- Rear half of the hand control for a lifter. It closes the housing and lies in the palm.
- Front half: meets it on a flat parting plane, with an outline 40 mm wide and 160 mm long. Datum: the cord end.
- Two 2.9 mm tapping screws come through the front half, 34 and 142 mm from the cord end, and reach 10.5 mm past the parting plane.
- Cord boot: 10 mm neck, centred on the parting plane in the end wall, with a 14 mm flange inside.
- Two push buttons' bodies reach 2 mm past the parting plane, with wires behind them.
- The housing rests in a cradle 41.5 mm wide inside.
- Indoor use, 24 V, often handled.
- 800 a year.

A half-round shell of 20 mm radius suits the palm, leaves room for the wires and lies in the cradle with 0.75 mm a side. It is injection-moulded ABS with an even 2.5 mm wall.

At 800 a year the tool has to be simple: two plates that part at the rim, with no slides. The round back draws freely, and the end walls lean 2 mm over their 20 mm depth.

Two bosses rise from the back to the parting plane. They are 5.8 mm across at the rim and 6.4 mm at the root. Their pilot holes taper from 2.4 to 2.0 mm, so the screws cut their own thread, and they stop short of the outer skin. The boss walls are about 2 mm, thinner than the shell, to limit sink marks.

A half-round notch of 10 mm diameter in the end wall grips the boot's neck once the front half closes over it.

CAD program (OpenSCAD, mm):

```openscad
// Pendant back.

$fn = 96;

PENDANT_D = 40;
PENDANT_L = 160;
SHELL = 2.5;
PENDANT_SCREWS = [34, 142];
BOOT_D = 10;
eps = 0.01;

// The pendant's outline above its axis, w inside its skin.
module outline(w) {
    r = PENDANT_D / 2 - w;
    fillet = 5 - w;
    intersection() {
        // The ends run on below the axis, so only the upper corners are rounded.
        offset(r = fillet) offset(delta = -fillet)
            polygon([
                [w - 2, -r], [PENDANT_L - w + 2, -r],
                [PENDANT_L - w - 2, r], [w + 2, r]
            ]);
        square([PENDANT_L, PENDANT_D / 2]);
    }
}

// Half of the pendant's form, w inside its skin; the whole form with angle = 360.
module capsule(w, angle = 180) {
    rotate([90, 0, 90])
        rotate_extrude(angle = angle)
            mirror([1, -1]) outline(w);
}

module boss() {
    cylinder(h = PENDANT_D / 2 - 1, r1 = 2.9, r2 = 3.2);
}

module pilot() {
    translate([0, 0, -eps])
        cylinder(h = PENDANT_D / 2 - SHELL + eps, d1 = 2.4, d2 = 2);
}

difference() {
    union() {
        difference() {
            capsule(0);
            capsule(SHELL, angle = 360);
        }
        for (x = PENDANT_SCREWS)
            translate([x, 0, 0]) boss();
    }

    for (x = PENDANT_SCREWS)
        translate([x, 0, 0]) pilot();

    translate([-eps, 0, 0])
        rotate([0, 90, 0])
            cylinder(h = 6 + eps, d = BOOT_D);
}
```
